At either end of a robot's forearm, a drawn aluminium tube of 86 mm outside and 81 mm inside diameter has to join a cast neck, and this fitting makes the joint so that the neck can be unscrewed again. The neck has a 76 mm bore, 12 mm deep, eight M4 countersunk screws coming in radially 6 mm from its mouth, and a slot for a 3 mm pin midway between two screws, which sets the angle; the tube laps the fitting by 25 mm and has two opposite 3 mm pins at mid-lap, square to the first. Loads reach 150 N m in bending and 54 N m in twist, a loose cable harness runs through the middle, and 60 fittings are made a year.

One side must come apart and the other need not, so the fitting has a screwed spigot and a bonded one. It is turned from thick 6061-T6 tube in two chuckings, with both spigots cut in the first to keep them true to each other.

The neck spigot is 75.94 mm in diameter and 11.5 mm long, so the shoulder seats before the spigot touches the socket's floor. Its wall is 7 mm, enough thread for the M4 screws. In bending the worst screw carries 4 × 150 / (8 × 0.076) = 1 kN.

A 6 mm collar of 86 mm diameter continues the tube's outside. The bonded spigot is 80.6 mm across, 0.4 mm under the tube's bore, which takes up drawn-tube tolerance and leaves room for glue. Over 25 mm of lap, bending puts about 1.2 MPa of shear in the bond.

Cross holes for the 3 mm pins fix the angle at both ends. The bore is 62 mm at the neck and opens to 73.6 mm, which leaves the harness free.

CAD program (CadQuery, mm):

```python
"""Forearm tube end."""

import cadquery as cq

NECK_BORE, RADIAL = 76, 8
SPIGOT = 11.5
SPIGOT_WALL = 7
RADIAL_Z = 6
PLAY = 0.06
LEAD_IN = 0.5
PIN_D = 3
FORE_TUBE, FORE_WALL, TUBE_COLLAR, TUBE_LAP = 86, 2.5, 6, 25
LAP_PLAY = 0.4  # takes up the drawn tubes' tolerance; the ends are bonded square in a jig

bore_r = NECK_BORE / 2 - SPIGOT_WALL
spigot_r = (NECK_BORE - PLAY) / 2
tube_r = FORE_TUBE / 2
lap_r = (FORE_TUBE - 2 * FORE_WALL - LAP_PLAY) / 2
top = TUBE_COLLAR + TUBE_LAP

tube_end_section = [
    # The end that enters a neck: from its bore round to the shoulder at z = 0.
    (bore_r, -SPIGOT),
    (spigot_r - LEAD_IN, -SPIGOT),
    (spigot_r, -SPIGOT + LEAD_IN),
    (spigot_r, 0),
    (tube_r, 0),
    (tube_r, TUBE_COLLAR),
    (lap_r, TUBE_COLLAR),
    (lap_r, top - 1),
    (lap_r - 1, top),
    (lap_r - 3.5, top),
    (lap_r - 3.5, TUBE_COLLAR + 2),
    (bore_r, 0),
]
end = cq.Workplane("XZ").polyline(tube_end_section).close().revolve(360, (0, 0), (0, 1))

radial_hole = cq.Workplane("YZ").center(0, -RADIAL_Z).circle(4 / 2).extrude(NECK_BORE / 2)
for k in range(RADIAL):
    end = end.cut(radial_hole.rotate((0, 0, 0), (0, 0, 1), (180 + 360 * k) / RADIAL))

# The spigot's clocking pin, and the two pins across the tube's lap
spigot_pin = cq.Workplane("YZ").center(0, -RADIAL_Z).circle(PIN_D / 2).extrude(NECK_BORE / 2)
lap_pins = cq.Workplane("XZ").center(0, TUBE_COLLAR + TUBE_LAP / 2).circle(PIN_D / 2).extrude(tube_r, both=True)

result = end.cut(spigot_pin).cut(lap_pins)
```
